Something soft has to keep a battery's contents in place on the floor of its plastic tub, in a robot that drives on slopes and gets carried about.

From the floor's centre: the cell pack is 139 × 158.5 mm, centred, and weighs 2.8 kg. A protection board, 10 × 110 mm, stands on edge at x 81, and a fuse holder, 10 × 36 mm, at x −81; both are long in y. All three rest directly on the floor. The board and the fuse holder are glued to it, and a foam pad under the lid holds the pack down.

The floor measures 193 × 269 mm inside, with corners of about 8 mm radius and a 5.5 mm fillet where it meets the walls. Slopes reach 20° in any direction. The box is closed and dry, but warms in the sun. Cables leave the parts well above the floor. We build 100 batteries a year.

The parts only need holding at their feet, so the nest is a flat foam mat with three openings. A steel-rule die cuts outline and openings in one stroke, and they keep their places to each other.

The mat is 186 × 262 mm with 10 mm corners. It stays about 3.5 mm off the walls, and its lower edge just touches the floor's fillet, where foam gives way. Glue holds it down.

The openings match the parts with no play, so nothing rattles. Between the cells and the board 6.5 mm of foam remains, and 7 mm outside the board.

A thickness of 8 mm is enough. On a 20° slope the pack pushes with 2.8 × 9.81 × sin 20° = 9.4 N. On its shorter side, 139 × 8 mm, that is 8.5 kPa, which closed-cell foam takes with little give. When the robot is carried on end, the pack's whole weight pushes there: 2.8 × 9.81 = 27.5 N, or 25 kPa. So the foam must be a firm grade, such as polyethylene that needs 40 kPa for a squeeze of 25%. As it is glued down, it then gives only near the pack.

The part in OpenSCAD (millimetres):

```openscad
// Foam nest. .

$fn = 96;

WELL_WIDE = 205;
WELL_LONG = 281;
CELL_PITCH = 19.5;
CELLS = [7, 8];
NEST = 8;
PACK = [for (n = CELLS) n * CELL_PITCH + 2.5];
BMS_X = 81;
BMS_SIZE = [10, 110];
FUSE_X = -81;
FUSE_SIZE = [10, 36];
NEST_SIZE = [WELL_WIDE - 19, WELL_LONG - 19];
NEST_RADIUS = 10;

module rounded_rectangle(size, r) {
    offset(r = r)
        square([size.x - 2 * r, size.y - 2 * r], center = true);
}

module nest() {
    linear_extrude(height = NEST)
        difference() {
            rounded_rectangle(NEST_SIZE, NEST_RADIUS);
            square(PACK, center = true);
            translate([BMS_X, 0])
                square(BMS_SIZE, center = true);
            translate([FUSE_X, 0])
                square(FUSE_SIZE, center = true);
        }
}

nest();
```
